The bottom half of a sorting robot's body keeps dust out and passes a 49 N parcel's weight from the cover to a metal floor plate, 2,500 a year; x/y/z in mm run forward, left and up from the table between the wheels. The cover meets it at z 68 on a 490 circle with flats 390 apart and 70 corners, rebated 3.2 high from 1.4 inside the skin, with M4 screws at ±193/±136, ±65/186, -65/-186 and 131/-186; the plate lies at z 17, with M4 screws at ±197/±62, 140/158, 150/-146, -150/±146, 38/0 and -40/0, and a charging block at z 54, its nose 77 wide from z 57.5 up, with M4 at -224/±45. Wheels 72 x 22 turn at 0/±182/36 on 14 mm sleeves, casters swing 58 wide at ±170/0, screws at ±28/±124, ±28/±152, 86/-170, 86/-83, 105/-170 and 105/-83 are reached from below, sensors 60 x 40 at 90/0 and 16 x 80 at -95/0 look down from z 12, and 7 mm stays clear underneath.

The sensors must see through the floor and twenty screws need seats, so this is a PC-ABS moulding. The volume pays for a two-part tool, and everything draws up or down. The wall is 2.8 mm with 2 degrees of draft, and the belly lies at z 8.

A lip 1.2 thick and 3 high enters the cover's rebate with 0.2 play. It stops at pockets, wells and the charging window. Headed brass inserts sit in 5.6 mm holes, so what is screwed down bears on brass. The tall bosses are cored from below to 11 mm under their tops, which avoids thick plastic. Ribs tie them to the outer wall, and those behind the charging block take the dock's push.

Wells wall off the wheels, with notches open at the top so that the axles drop in. Rings round the 69 mm caster holes rise to just under the plate. Floor ribs 3 mm high pass beside the sensors' cases, never under them. Holes of 9 mm lead to the drives' screws.

The moulding alone doesn't shut out dust: above each 14 mm sleeve the notch stays open, 18 to 20 wide and 25 high, and below it by 2 mm; the caster holes, the 1 mm gap between their rings and the plate, and the twelve 9 mm holes lead inside too. So each notch gets a piece of stick-on felt 1 mm thick and 30 wide, from z 20 to 70 on the wheel's side of the wall, where 2.5 mm is free, with a 14 mm hole that slips over the sleeve before the wheel goes on. Its top 2 mm lap the cover unglued, so that the cover still lifts off. Each 9 mm hole gets a stick-on cap 15 wide and 0.5 mm thick, which leaves 7.5 mm clear underneath and peels off when the screw must be reached. The plate's designer is asked for a soft rubber boot 0.5 mm thick on each caster, from the plate's 68 mm hole up to the 28 mm collar of its stem, and for a ring of soft foam 4 mm wide and 2 mm thick, stuck under the plate round that hole; the moulded ring sinks 1 mm into it.

CAD program (build123d, mm):

```python
"""Lower shell."""

import functools
import math
from build123d import *

BODY_R, BODY_HALF, CORNER_R = 245, 195, 70
BELLY, SEAM, DECK = 8, 68, 129
WALL, DRAFT, SHOULDER_R, BILGE_R = 2.8, 2, 15, 7
BLEND_R = 1.5  # round the screw pockets and wheel wells
LIP = 1.2
LIP_H = 3
RIB = 1.6
RIB_DRAFT = 0.7
FLOOR_RIB_H = 3
POCKET_W = 14
POCKET_FLOOR = 3
POCKET_INSET = 9
END_POCKET = (193, 136)
SIDE_POCKETS = [(65, 1), (-65, 1), (-65, -1), (131, -1)]  # x and side
WELL_HALF = 42
WELL_Y = 168.5
AXLE_NOTCH = 18
ACCESS_D = 9  # under each screw that holds a drive; a stick-on cap shuts it
INSERT_HOLE = 5.6
INSERT_HEAD = (8, 1)
WINDOW_HALF = 39
WINDOW_FROM = 57
PIVOT_Y, PIVOT_Z = -161, 77
TILT_X = 73
TILT_FOOT_SCREWS = [(x, z) for x in (-9, 78) for z in (13, 32)]
TILT_DOWELS = [(19, 32), (62, 32)]
WHEEL_R = 36
DRIVE_Y = 108
DRIVE_FOOT_SCREWS, DRIVE_DOWELS = [(x, z) for x in (-28, 28) for z in (16, 44)], [(-28, 30), (28, 30)]
CHASSIS_Z = 17
CHASSIS_T = 3
CHASSIS_BOSSES = [(197, 62), (197, -62), (-197, 62), (-197, -62), (140, 158), (150, -146), (-150, -146), (-150, 146), (38, 0), (-40, 0)]
CASTER_X = 170
CASTER_HOLE = 68
CARRIER_Z = 54
CARRIER_BOSSES = [(-224, 45), (-224, -45)]
CORNERS = [(1, 1), (1, -1), (-1, 1), (-1, -1)]
CHASSIS_TOP = CHASSIS_Z + CHASSIS_T
POCKETS = [(i * END_POCKET[0], j * END_POCKET[1], math.degrees(math.atan2(j * END_POCKET[1], i * END_POCKET[0]))) for i, j in CORNERS]
POCKETS += [(x, side * (BODY_HALF - POCKET_INSET), side * 90) for x, side in SIDE_POCKETS]


def polar(r, angle):
    return r * math.cos(math.radians(angle)), r * math.sin(math.radians(angle))


def rounded(width, height, radius):
    """A rectangle with round corners; with the radius at half its width, a slot."""
    with BuildSketch(mode=Mode.PRIVATE) as face:
        if 2 * radius < min(width, height):
            RectangleRounded(width, height, radius)
        else:
            SlotOverall(max(width, height), min(width, height), 90 * (height > width))
    return face.sketch


def drafted(face, z, height, taper):
    """The face, laid at z, drawn up (or down, if the height is negative), narrowing by the taper."""
    face = face.faces()[0]
    if taper < 0:
        wide = face.outer_wire().offset_2d(abs(height) * math.tan(math.radians(-taper)), Kind.INTERSECTION)
        return drafted(Face(wide), z + height, -height, -taper)
    solid = Solid.extrude_taper(face if face.normal_at().Z > 0 else -face, (0, 0, abs(height)), taper)
    return Pos(0, 0, z) * (solid if height > 0 else solid.mirror(Plane.XY))


def peg(x, y, z, d, height, taper=1.0):
    """A drafted round boss or core pin of diameter d at z."""
    plane = Plane((x, y, z), x_dir=(1, 0, 0), z_dir=(0, 0, math.copysign(1, height)))
    return Solid.make_cone(d / 2, d / 2 - abs(height) * math.tan(math.radians(taper)), abs(height), plane)


def rib(a, b, z, height, root=RIB, taper=RIB_DRAFT):
    """A drafted rib from a to b, with its root at z."""
    run = Vector(*b) - Vector(*a)
    place = Location((Vector(*a) + run / 2), math.degrees(math.atan2(run.Y, run.X)))
    return drafted(place * Face.make_rect(run.length, root), z, height, taper)


def plan(inset=0.0):
    """The body's outline at the seam."""
    with BuildSketch(mode=Mode.PRIVATE) as outline:
        with Locations(Rot(0, 0, 90)):
            Circle(BODY_R - inset)
        Rectangle(3 * BODY_R, 2 * (BODY_HALF - inset), mode=Mode.INTERSECT)
        fillet(outline.vertices(), CORNER_R - inset)
    return outline.sketch


@functools.cache
def hull(side, inset=0.0):
    """The body above (1) or below (-1) the seam, so far inside its skin."""
    height, edge = (DECK - SEAM, SHOULDER_R) if side > 0 else (SEAM - BELLY, BILGE_R)
    solid = drafted(plan(inset), SEAM, side * (height - inset), DRAFT)
    return solid.fillet(edge - inset, solid.faces().sort_by(Axis.Z)[-1 if side > 0 else 0].edges())


def pocket(x, y, way, grow=0.0):
    """A screw pocket in the upper shell, open to the outside; grown, it is the wall round it."""
    floor = SEAM + (0 if grow else POCKET_FLOOR)
    face = Location((x, y, 0), way) * Pos(15, 0) * rounded(30 + POCKET_W + 2 * grow, POCKET_W + 2 * grow, POCKET_W / 2 + grow)
    return drafted(face, floor, DECK + 1 - floor, -1)


def well(side, grow=0.0, height=BELLY - 1 - SEAM, taper=-DRAFT):
    """A wheel well, from the seam; grown, it is the wall round it."""
    face = Pos(0, side * (WELL_Y + 25)) * rounded(2 * (WELL_HALF + grow), 50 + 2 * grow, 4 + grow)
    return drafted(face, SEAM, height, taper)


@functools.cache
def skin(side):
    """The body above the seam with its screw pockets, or below it with its wheel wells; their edges are blended."""
    hollows = [pocket(*p) for p in POCKETS] if side > 0 else [well(1), well(-1)]
    body = (hull(side) - hollows).solid()
    rims = [edge for edge in body.edges() if hull(side).shell().distance_to(edge @ 0.5) < 0.01 and any(hollow.distance_to(edge @ 0.5) < 0.01 for hollow in hollows)]
    return body.fillet(BLEND_R, [edge for edge in rims if abs((edge @ 0.5).Z - SEAM) > POCKET_FLOOR + 0.01])


def window(z):
    """The notch for the contact carrier, from the seam to z."""
    return drafted(Pos(-BODY_R, 0) * Face.make_rect(30, 2 * WINDOW_HALF + 1), SEAM, z - SEAM, 3)


def lip(play=0.0):
    """The lower shell's lip, in lengths between pockets, wells and window; with play, the upper shell's rebate."""
    ring = drafted(plan(WALL - LIP - play), SEAM, LIP_H + play, DRAFT) - drafted(plan(WALL + 5 * play), SEAM, LIP_H + 1, -0.5)
    gaps = [Pos(x, y, SEAM) * Solid.make_cylinder(POCKET_W - 2 * play, 5) for x, y, _ in POCKETS]
    half = WELL_HALF + 6 - 2 * play
    gaps += [Solid.make_box(2 * half, 3 * BODY_R, 5, Plane((-half, -1.5 * BODY_R, SEAM))), Solid.make_box(30, 2 * half, 5, Plane((-BODY_R - 5, -half, SEAM)))]
    return ring.cut(*gaps)


LOWER_BOSSES = [(x, y, SEAM) for x, y, _ in POCKETS] + [(x, y, CARRIER_Z) for x, y in CARRIER_BOSSES]


@functools.cache
def belly_openings():
    """What is sunk into the lower shell from below: the ways to the drives' screws, caster holes and the cores of the tall bosses."""
    cuts = [peg(x, y, BELLY, ACCESS_D, WALL) for x, y in FOOT_SCREWS]
    cuts += [peg(i * CASTER_X, 0, BELLY - 1, CASTER_HOLE + 1, CHASSIS_Z - BELLY, 3) for i in (1, -1)]
    cuts += [peg(x, y, top - 11, 6.4, BELLY + 10 - top, -0.6) for x, y, top in LOWER_BOSSES]
    return cuts


@functools.cache
def make_lower_shell():
    floor = BELLY + WALL
    with BuildPart() as inside:
        add([well(side, WALL - 0.3) for side in (1, -1)])
        add([peg(x, y, top, 10.6, BELLY - top, -0.6) for x, y, top in LOWER_BOSSES])
        add([rib((x, y), Vector(x, y) + Vector(*polar(12, way)), SEAM, BELLY - SEAM, 2, -0.55) for x, y, way in POCKETS])
        add([rib((x, y), (-BODY_R, y), CARRIER_Z, BELLY - CARRIER_Z, 2, -0.55) for x, y in CARRIER_BOSSES])  # take the dock's push into the wall
        add([peg(x, y, floor - 0.5, 11, CHASSIS_Z - floor + 0.5) for x, y in CHASSIS_BOSSES])
        add([peg(i * CASTER_X, 0, floor - 0.5, CASTER_HOLE + 5, CHASSIS_Z - floor - 0.5, 3) for i in (1, -1)])
        ribs = [((-BODY_R, y), (BODY_R, y)) for y in (-52, 52, -112, 112)] + [((x, -BODY_HALF), (x, BODY_HALF)) for x in (-112, -62, 53, 126)]
        add([rib(a, b, floor - 0.5, FLOOR_RIB_H + 0.5) for a, b in ribs])
    with BuildPart() as shell:
        add(skin(-1))
        add(hull(-1, WALL) - inside.part, mode=Mode.SUBTRACT)
        add(lip())
        add(belly_openings(), mode=Mode.SUBTRACT)
        add(window(WINDOW_FROM), mode=Mode.SUBTRACT)
        with BuildSketch(Plane.XZ.offset(WELL_Y - 8), Plane.XZ.offset(-WELL_Y - 2)):  # notches for the axles, shut with felt
            with Locations((0, WHEEL_R)):
                Circle(AXLE_NOTCH / 2)
                Trapezoid(AXLE_NOTCH + 2, SEAM - WHEEL_R, math.degrees(math.atan(SEAM - WHEEL_R)), rotation=180, align=(Align.CENTER, Align.MAX))
        extrude(amount=10, mode=Mode.SUBTRACT)
        for x, y, top, depth in [(*boss, 8.5) for boss in LOWER_BOSSES] + [(*boss, CHASSIS_Z, 7) for boss in CHASSIS_BOSSES]:  # the inserts' seats
            add([peg(x, y, top, INSERT_HOLE, -depth, 0.1), peg(x, y, top, INSERT_HEAD[0] + 0.2, -INSERT_HEAD[1])], mode=Mode.SUBTRACT)
    return shell.part


TILT_SEAT = CHASSIS_TOP - PIVOT_Z
DRIVE_SEAT = CHASSIS_TOP - WHEEL_R


def drive_place(side):
    return Plane((0, side * DRIVE_Y, WHEEL_R), x_dir=(-side, 0, 0), z_dir=(0, side, 0)).location


def below(place, seat, spots):
    """Where the holes in a bracket's foot lie on the chassis."""
    return [tuple((place * Pos(x, seat, z)).position)[:2] for x, z in spots]


TILT_PLACE = Plane.YZ.location * Pos(PIVOT_Y, PIVOT_Z, TILT_X)
FEET = [(drive_place(side), DRIVE_SEAT, DRIVE_FOOT_SCREWS, DRIVE_DOWELS) for side in (1, -1)] + [(TILT_PLACE, TILT_SEAT, TILT_FOOT_SCREWS, TILT_DOWELS)]
FOOT_SCREWS = [xy for place, seat, screws, _ in FEET for xy in below(place, seat, screws)]

result = make_lower_shell()
```
